- 1,500 a year. The part shuts the blind end of an air cylinder and takes the piston's blow there.
- Datum: the shoulder in the body on which it seats. Outward: a 52 H8 seat, and a circlip whose inner face is at 5.15 and which closes to 37.9 inside while being fitted, 0.15 clear of the plug.
- Air holes break into the seat up to 1.0 from the datum; an O-ring 49.5 × 1.5 must seal outboard of them.
- From 8.8 outward, a mounting spigot leaves a 38 mm opening; the body ends at 10.3.
- At the end of the stroke the piston's rubber ring (42 outside) meets the datum plane. Inside it a 29 mm hub reaches 0.9 past the plane and an 18 mm boss 4.0, plus up to 0.9 of squeeze.
- 15 bar proof; 5.7 kN blow.

The plug needs thickness against the blow, yet the piston's hub and boss reach into it from one side and the circlip surrounds it on the other. So it is stepped: a 52 mm rim 5.15 long, and a 32 mm nose standing 4.6 out through the circlip, within the spigot's opening.

The recess follows the piston, 30 mm wide to a depth of 2.2, then 19 mm to 5.3. That leaves 1.3 of end room for 0.9 of squeeze, and a floor 4.45 thick.

The blow lands inside the circlip's circle and bends the plug, most of all at the nose's root. A 4 mm radius there spreads the stress and still clears the closing circlip. I estimate about 110 MPa, to be proved by cycling.

Turned from 6061-T6 bar in two chuckings and anodised. The O-ring's groove lies behind a 2.25 land that bears on the circlip.

The model, in FreeCAD:

```python
"""Rear plug."""

import FreeCAD as App
import Part
from FreeCAD import Vector

HARD_COAT, CAP_COAT = 0.025, 0.01  # on the body, and on gland and plug
EDGE = 0.3  # broken edges and small lead-ins
SEAT_SIZE, SEAT_DEPTH = 52, 10.3  # counterbore for gland and plug, H8
SEAT_D = SEAT_SIZE + HARD_COAT
CLIP_LIP = 3
CLIP_SLOT = 2.15
RIM_D = SEAT_SIZE - 0.03 - CAP_COAT  # 52 f7 once it is anodised
RIM_L = SEAT_DEPTH - CLIP_LIP - CLIP_SLOT  # leaves 0.15 of end play for the circlip to spring in
RIM_LAND = 2.25  # bears on the circlip, and centres the cap
RIM_LEAD = (0.3, 0.15)  # length and rise
CAP_GROOVE_D, CAP_GROOVE_W = 49.6, 1.85  # squeezes the ring by 20%
NOSE_D, NOSE_L, NOSE_R = 32, 4.6, 4  # stands through the circlip; its root radius leaves the closed circlip its room of 37.9
BUMPER_T = 2.5
HUB_D, RECESS_D = 29, 30
HUB_CLEAR = 1.3  # a hub stays clear of its recess's floor with the bumper squeezed
BEAD_L = 0.9  # the rear hub beyond its bumper
BOSS_D, BOSS_L = 18, 6.5  # carries the thread on past the piston's rear face; slim, so that the plug stays thick
PLUG_L = RIM_L + NOSE_L
PLUG_GROOVE_AT = RIM_L - RIM_LAND - CAP_GROOVE_W
BEAD_ROOM, BOSS_ROOM = BEAD_L + HUB_CLEAR, BOSS_L - BUMPER_T + HUB_CLEAR
BOSS_ROOM_D = BOSS_D + RECESS_D - HUB_D


def turned(outline):
    """Half section of a round piece from (x, diameter) corners, to be revolved about X."""
    points = [Vector(x, d / 2, 0) for x, d in outline]
    return Part.Face(Part.makePolygon(points + points[:1]))


def groove(start, width, d_from, d_to):
    """Half section of a plain groove between two diameters."""
    return turned([(start, d_from), (start + width, d_from), (start + width, d_to), (start, d_to)])


def circles_at(shape, x, d):
    """The round edges of that diameter at that place along X."""
    return [e for e in shape.Edges if isinstance(e.Curve, Part.Circle) and abs(e.Curve.Center.x - x) < 0.01 and abs(2 * e.Curve.Radius - d) < 0.01]


def plug_outside():
    return [(0, RIM_D - 2 * RIM_LEAD[1]), (RIM_LEAD[0], RIM_D), (RIM_L, RIM_D), (RIM_L, NOSE_D), (PLUG_L - EDGE, NOSE_D), (PLUG_L, NOSE_D - 2 * EDGE)]


def recess(depth):
    """The hollow in plug and piston that takes the hub opposite."""
    return [(0, RECESS_D + 2 * EDGE), (EDGE, RECESS_D), (depth, RECESS_D)]


def plug_inside():
    return recess(BEAD_ROOM) + [(BEAD_ROOM, BOSS_ROOM_D), (BOSS_ROOM, BOSS_ROOM_D)]


section = turned(plug_outside() + [(PLUG_L, 0), (BOSS_ROOM, 0)] + plug_inside()[::-1])
plug = section.revolve(Vector(0, 0, 0), Vector(1, 0, 0), 360)
plug = plug.makeFillet(NOSE_R, circles_at(plug, RIM_L, NOSE_D))
ring = groove(PLUG_GROOVE_AT, CAP_GROOVE_W, CAP_GROOVE_D, SEAT_D)
plug = plug.cut(ring.revolve(Vector(0, 0, 0), Vector(1, 0, 0), 360))

result = plug
Part.show(result)
```
